- Role: carry the mains plug of a cordless heating bath, and follow the bath over 60 mm of travel. The bath stands on its own feet.
- Datum: the plug's axis, on the running surface, with the bath fully in. "Back" is toward the stand.
- Guide: a tunnel 48 mm wide and 11.5 mm high; its mouth is 73 mm back.
- Stop: a slot 7.1 mm wide in the 1.5 mm running plate. It allows 60 mm of travel from a point 144 mm back.
- Plug: 26 mm across, seated 15.5 mm up; two M3 screws 16 mm apart; sealed by an O-ring 21 × 1.5 mm.
- Cords of 6 and 3 mm enter at the back and must be held against pulling.
- Bath: six ribs on a 67 mm circle centre it here; its deck is 19 mm up.
- Below: a flat cover 1.5 mm thick, held by tapping screws.
- Push: 14 N. Spilled water and oil, mains inside.
- 800 a year.

Mains contacts under a hot, wet bath call for an insulating, flame-retardant material, so I mould the slide in PBT-GF30 V0.

It is a shell with 2.5 mm walls, open below for wiring. A tail 45.4 mm wide runs in the tunnel with over 1 mm a side. It reaches 166 mm back, so 33 mm stays guided when the bath is fully out. A round boss, 66 mm across, carries the plug and centres the bath.

A hollow peg goes down through the slot and stops the travel at both ends. Its coring avoids a thick lump. At the running surface the peg is 6.8 mm across: at 7.1 mm, as wide as the slot, it would have no play and could bind. The 0.3 mm of play makes the travel 60.3 mm.

Round the plug's seat is a groove 1.15 mm deep, which squeezes the 1.5 mm O-ring by 23%. Water that runs over the boss cannot follow the wires in.

Two ribs press the cords against the cover to 80% of their thickness, to keep a pull off the terminals. Screw bosses stand beside the ribs and beside the plug. The tail wall has an opening for the cords.

CAD program (FreeCAD, mm):

```python
"""Bath slide. The brief's datum lies at x = 168, y = 0, z = 6.5; back is toward -x, and z points up."""

import math

import FreeCAD as App
import Part
from FreeCAD import Vector

FOOT_H = 5
FLOOR_T = 1.5
FLOOR_Z = FOOT_H + FLOOR_T
CORD_D = 6
SENSOR_CORD_D = 3
COUPLER_X = 168
SLIDE_STOP_X = 24
SLIDE_TAIL = 2
GRIP_X = 104
GRIP_SCREWS = [(0, -14), (0, 14)]
PLUG_SCREWS = [(-8, 0), (8, 0)]
COVER_SCREWS = [(0, -23), (0, 23)]
SLIDE_TOP = 22


def oblong(x0, x1, y0, y1, z, radius=0):
    """A rectangular wire at height z, with rounded corners if a radius is given."""
    if not radius:
        return Part.makePolygon([Vector(x, y, z) for x, y in ((x0, y0), (x1, y0), (x1, y1), (x0, y1), (x0, y0))])
    centres = (
        (x0 + radius, y0 + radius, 180),
        (x1 - radius, y0 + radius, 270),
        (x1 - radius, y1 - radius, 0),
        (x0 + radius, y1 - radius, 90),
    )
    arcs = [Part.makeCircle(radius, Vector(x, y, z), Vector(0, 0, 1), a, a + 90) for x, y, a in centres]
    edges = []
    for a, b in zip(arcs[-1:] + arcs, arcs):
        edges += [Part.makeLine(a.Vertexes[-1].Point, b.Vertexes[0].Point), b]
    return Part.Wire(edges)


def round_top(solid, z, radius):
    return solid.makeFillet(radius, [e for e in solid.Edges if abs(e.CenterOfMass.z - z) < 1e-4])


def slab(x0, x1, y0, y1, z0, z1, draft, radius=0):
    """An oblong, drawn from z0 to z1 (up or down) and narrowing with the draft."""
    d = abs(z1 - z0) * math.tan(math.radians(draft))
    start = oblong(x0, x1, y0, y1, z0, radius)
    end = oblong(x0 + d, x1 - d, y0 + d, y1 - d, z1, radius - d if radius else 0)
    return Part.makeLoft([start, end], True, True)


def spun(profile, at):
    """A closed profile of (r, z), revolved about the vertical through at."""
    points = [Vector(r, 0, z) for r, z in profile]
    face = Part.Face(Part.makePolygon(points + points[:1]))
    solid = face.revolve(Vector(0, 0, 0), Vector(0, 0, 1), 360)
    return solid.translated(Vector(at[0], at[1], 0))


def spots(at, holes):
    return [(at[0] + x, at[1] + y) for x, y in holes]


def slide_body(inset):
    top = 17 - inset
    tail = slab(SLIDE_TAIL + inset, COUPLER_X, inset - 22.7, 22.7 - inset, FLOOR_Z, top, 1.5, 4)
    tail = round_top(tail, top, 0.6 if inset else 2.5)
    top = SLIDE_TOP - inset
    coupler = Part.makeCone(33 - inset, 32.5 - inset, top - FLOOR_Z, Vector(COUPLER_X, 0, FLOOR_Z))
    coupler = round_top(coupler, top, 3.5 - inset)
    return tail.fuse(coupler).removeSplitter()


def wire_gap():
    return slab(SLIDE_TAIL - 4, SLIDE_TAIL + 6, 4.5, 16, FLOOR_Z, 14.2, 3)


def ring(bore, d, z0, z1, at):
    base = Vector(at[0], at[1], z0)
    return Part.makeCylinder(d / 2, z1 - z0, base).cut(Part.makeCylinder(bore / 2, z1 - z0, base))


body = slide_body(0).cut(slide_body(2.5))

inner = [spun([(2, 3.5), (3.32, 3.5), (3.4, FLOOR_Z), (3.55, 15), (1.8, 15)], (SLIDE_STOP_X, 0))]  # the peg has 0.3 of play in its slot
for at in spots((COUPLER_X, 0), COVER_SCREWS):
    inner.append(spun([(1.15, FLOOR_Z + FLOOR_T), (3, FLOOR_Z + FLOOR_T), (3.2, SLIDE_TOP - 2.5), (1.05, SLIDE_TOP - 2.5)], at))
for at in spots((GRIP_X, 0), GRIP_SCREWS):
    inner.append(spun([(1.15, FLOOR_Z + FLOOR_T), (3, FLOOR_Z + FLOOR_T), (3.2, 15), (1.05, 15)], at))
for y0, y1, d in ((-1, 12, CORD_D), (-12, 0, SENSOR_CORD_D)):  # ribs that grip the cords against the cover
    inner.append(slab(GRIP_X - 0.9, GRIP_X + 0.9, y0, y1, 15, FLOOR_Z + FLOOR_T + 0.8 * d, 1))
body = body.multiFuse(inner).removeSplitter()

body = body.cut(ring(20.6, 24.6, SLIDE_TOP - 1.15, SLIDE_TOP, (COUPLER_X, 0)))  # for the plug's O-ring
body = body.cut(wire_gap())
for places, d in ((spots((COUPLER_X, 0), PLUG_SCREWS), 3.4), ([(COUPLER_X, 0)], 9)):
    for x, y in places:
        body = body.cut(Part.makeCylinder(d / 2, 3, Vector(x, y, SLIDE_TOP - 3)))

result = body.removeSplitter()
Part.show(result)
```
